- Housing of a ball-jointed prosthetic ankle. It also holds a small rubber spring that centres the joint sideways.
- Datum: ball centre, x to the toe, z up the shank.
- Below: a blade whose top face falls 24.9° towards the toe. Two M8 bolts come up square to it, at (x, z) = (-27.0, -27.7) and (-8.9, -36.1), and reach 9.6 mm past the face.
- Inside, from above: a socket carrier with a flange 39.9 × 37.9 mm, underside at z = -5, and a body 33.7 mm long down to z = -15.
- Under the carrier: pads and shoes that need 38 mm between side walls and 12.5 mm of height. A paddle swings there to x = ±16.6.
- On top, at z = 3: a cap, 54 × 39 mm, with M4 screws at (±23, ±15).
- Loads: 2.8 kN down at the centre; 2.1 kN sideways on a wall at z = -21.
- Shell opening around it: 48 mm wide.
- 10 a year.

Everything inside goes in from the top, so the frame is one block of 7075 with a stepped pocket, milled without any split. It is 68 × 44 mm in plan and about 44 mm high at its lowest edge.

The upper step is 40 × 38 mm and ends at z = -5. Below it the well is 34 mm long and goes down to z = -27.5. That leaves a 3 mm ledge at each end, on which the carrier rests: 2.8 kN on roughly 200 mm² is 14 MPa. The 38 mm between the side walls leaves them 3 mm thick within the 44 mm. The pad's push gives them an estimated 160 MPa, well below the alloy's yield.

The underside is cut to the blade's 24.9°, and the front slopes up again to z = -19. The front M8 hole breaks through into the well, which leaves about 9.5 mm of thread. A shallow drilled mark on each side shows the ankle axis for measuring.

CAD program (build123d, mm):

```python
"""Ankle frame."""

import math
from build123d import *

HINGE_C = (-64.3, -39.2)
BLADE_SLOPE = 12  # the middle blade falls towards the toe
TAP_DRILL = {4: 3.3, 5: 4.2, 6: 5, 8: 6.8, 10: 9}
DRILL_POINT, LEAD_IN = 140, 0.4
MID_LENGTH = 163
MID_TAIL = -5.5
MID_TOP = 0.7
MID_NOSE = MID_TAIL + MID_LENGTH
UPPER_T = 6.8
UPPER_FLAT, UPPER_ARCS, UPPER_SEAT = 22.5, (22, 30, 8, 6, 4), 45.5
UPPER_BENDS = (2.0, 2.0, 2.2, 2.5, 4.2)
FRAME_BOLTS = (12, 32)  # from the tail
FRAME_L, FRAME_W, FRAME_TOP, FRAME_CHIN = 68, 44, 3, -19
FRAME_KEEL = 1  # x of its lowest edge
FRAME_CORNER, FRAME_EDGE = 1.5, 1
FRAME_HOLES = ((11.5, 13.5), (14, 16.5))  # tap and drill; the front one goes through into the well
MARK_D, MARK_DEPTH = 3, 1.2  # marks the ankle axis on each side
CAP_SCREWS = [(x, y) for x in (-23, 23) for y in (-15, 15)]
CAP_TAP, CAP_DRILL = 8.5, 11
WELL_L, WELL_W, WELL_R, WELL_FLOOR = 34, 38, 5.5, -27.5  # the frame's room for the spring
LEDGE_L, LEDGE_R, LEDGE_Z = 40, 8, -5  # the carrier of the cup rests on a ledge at each end of the well
BLADES_IN_FOOT = Location((HINGE_C[0], 0, HINGE_C[1]), (0, BLADE_SLOPE, 0))
UPSIDE_DOWN = Rot(180, 0, 0)


def upper_blade_stations(height):
    """Points (x, z) at the ends of the flats and arcs of the upper blade, at this height over its underside, from nose to tail."""
    x, z, slope = MID_NOSE, MID_TOP + height, 0
    points = [(x, z)]
    for underside, bend in [(UPPER_FLAT, 0), *zip(UPPER_ARCS, UPPER_BENDS), (UPPER_SEAT, 0)]:
        length, chord = underside - height * math.radians(bend), math.radians(slope + bend / 2)
        x, z, slope = x - length * math.cos(chord), z + length * math.sin(chord), slope + bend
        points.append((x, z))
    return points


UPPER_TOP = upper_blade_stations(UPPER_T)
UPPER_TAIL = UPPER_TOP[-1]
SEAT_IN_BLADES = Location((UPPER_TAIL[0], 0, UPPER_TAIL[1]), (0, sum(UPPER_BENDS), 0))  # on the blade's top face, x forward
SEAT_IN_FOOT = BLADES_IN_FOOT * SEAT_IN_BLADES
SEAT_SLOPE = BLADE_SLOPE + sum(UPPER_BENDS)


def seat_height(x):
    """Height of the frame's seat at x, in foot axes."""
    return SEAT_IN_FOOT.position.Z - (x - SEAT_IN_FOOT.position.X) * math.tan(math.radians(SEAT_SLOPE))


KEEL_Z = seat_height(FRAME_KEEL)


def drilled(d, depth, full=None, full_depth=0):
    """The room of a blind hole that goes down from the origin and ends in the drill's point; threads are shown at full size."""
    point = d / 2 / math.tan(math.radians(DRILL_POINT / 2))
    mouth = [(full / 2, 0), (full / 2, -full_depth), (d / 2, -full_depth)] if full else [(d / 2, 0)]
    with BuildPart(mode=Mode.PRIVATE) as hole:
        with BuildSketch(Plane.XZ):
            Polygon((0, 0), (0, -depth - point), (d / 2, -depth), *mouth[::-1], align=None)
        revolve(axis=Axis.Z)
    return hole.part


def tapped(m, tap_depth, drill_depth):
    return drilled(TAP_DRILL[m], drill_depth, m, tap_depth)


def frame_side():
    half = FRAME_L / 2
    return [(-half, FRAME_TOP), (-half, seat_height(-half)), (FRAME_KEEL, KEEL_Z), (half, FRAME_CHIN), (half, FRAME_TOP)]


with BuildPart() as frame:
    with BuildSketch(Plane.XZ):
        Polygon(*frame_side(), align=None)
    extrude(amount=FRAME_W / 2, both=True)
    chamfer(frame.edges().filter_by(Axis.Z), FRAME_CORNER)
    chamfer(frame.faces().sort_by(Axis.Z)[-1].edges(), FRAME_EDGE)
    for length, r, floor in ((LEDGE_L, LEDGE_R, LEDGE_Z), (WELL_L, WELL_R, WELL_FLOOR)):
        with BuildSketch(Plane.XY.offset(floor)):
            RectangleRounded(length, WELL_W, r)
        extrude(amount=FRAME_TOP - floor, mode=Mode.SUBTRACT)
    chamfer(frame.faces().sort_by(Axis.Z)[-1].inner_wires()[0].edges(), LEAD_IN)
    with Locations(*[(x, y, FRAME_TOP) for x, y in CAP_SCREWS]):
        add(tapped(4, CAP_TAP, CAP_DRILL), mode=Mode.SUBTRACT)
    for s, depths in zip(FRAME_BOLTS, FRAME_HOLES):
        with Locations(SEAT_IN_FOOT * Pos(s, 0, 0) * UPSIDE_DOWN):
            add(tapped(8, *depths), mode=Mode.SUBTRACT)
    with Locations(Plane.XZ.offset(FRAME_W / 2), Plane.ZX.offset(FRAME_W / 2)):
        add(drilled(MARK_D, MARK_DEPTH), mode=Mode.SUBTRACT)

result = frame.part
```
